Under a mopping robot, a shallow open channel in an ABS plate spreads water to four nozzles, and this piece closes it and connects it to the pump's port above. Take the port's axis and the top of the channel's walls as datum: the nozzles lie on a line 29.8 mm ahead, at 118, 78 and 38 mm to one side and 2 mm to the other, with heads 5.9 mm across; the channel is 9 mm wide there (12 over its walls) and 1.6 deep, with round ends centred 119 mm to the first side and 7 mm to the other, and its branch to the port is 5 wide (8 over its walls). The port has an O-ring of 4 x 2 mm in a 7.5 mm seat, centred 4.85 mm up, and a 4.5 mm bore that ends at 10 mm; the robot's floor lies 1.4 mm up, and its hole for the joint narrows to 4.6 mm. The joint must hold water at low pressure and unplug when the plate comes off; 200,000 are needed each year.

The plate is ABS, so I mould the cover in ABS too and weld it on; a gasket with screws wouldn't fit in 1.4 mm. The cover is 1.2 mm thick and follows the outside of the channel's walls. If its underside lay flat on their flat tops, an ultrasonic weld, the quick way for 200,000 a year, would have no edge to melt first and couldn't be relied on to hold water. So a ridge 0.3 mm high runs all round the underside, along the middle of the 1.5 mm walls. It is 0.6 mm wide at its root and 0.1 mm at its tip, and melts to a film less than 0.1 mm thick as the cover sinks onto the walls.

A tongue 0.8 mm deep runs round inside the walls with 0.1 mm of play and locates the cover for welding. Along the nozzles it leaves 7 mm free between its sides, so it clears their 5.9 mm heads.

Over the port stands a spigot, about 4.2 mm across. In its 7.5 mm seat the ring has only about 1.6 mm for a cord of 2 mm, a squeeze of 19%, so it seals without a clamp. The tip is tapered to enter the ring without cutting it, and ends 0.9 mm short of the port's end.

The bore is 2 mm at the channel and narrows upward, so its core pin draws out downward.

The part in CadQuery (millimetres):

```python
"""Channel cover, drawn about the robot's origin: the port's axis stands at PORT, the channel's walls end at CHANNEL_Z, and ahead is -y."""

import cadquery as cq

NOZZLE_XS = (-60, -20, 20, 60)
NOZZLE_Y = 55.7
CHANNEL_Z = 13.6
PORT = (58, 85.5)
PORT_Z = 17.2


def channel(width, height, draft=0):
    """The water channel over the nozzles, with its branch to the spigot."""
    x0, x1 = NOZZLE_XS[0] - 1, NOZZLE_XS[-1] + 5
    y0, y1 = NOZZLE_Y + 3, PORT[1]
    plane = cq.Workplane("XY", origin=(0, 0, CHANNEL_Z))
    main = (
        plane.pushPoints([((x0 + x1) / 2, NOZZLE_Y)])
        .slot2D(x1 - x0 + width, width)
        .extrude(height, taper=draft)
    )
    branch = (
        plane.pushPoints([(PORT[0], (y0 + y1) / 2)])
        .slot2D(y1 - y0 + width - 4, width - 4, 90)
        .extrude(height, taper=draft)
    )
    return main.union(branch)


cover = channel(12, 1.2)

# tongue that locates it for welding
cover = cover.union(channel(8.8, -0.8).cut(channel(7, -0.8)))

# ridge that melts first in the weld, along the middle of the walls
cover = cover.union(channel(11.1, -0.3, 40).cut(channel(9.9, -0.3, -40)))

# spigot
spigot = (
    cq.Workplane("XZ", origin=(*PORT, 0))
    .polyline(
        [
            (0, CHANNEL_Z + 1),
            (2.16, CHANNEL_Z + 1),
            (2.09, PORT_Z + 4.5),
            (1.6, PORT_Z + 5.5),
            (0, PORT_Z + 5.5),
        ]
    )
    .close()
    .revolve(360, (0, 0), (0, 1))
)
bore = (
    cq.Workplane("XY", origin=(*PORT, CHANNEL_Z))
    .circle(1)
    .extrude(PORT_Z + 5.5 - CHANNEL_Z, taper=1)
)

result = cover.union(spigot).cut(bore)
```
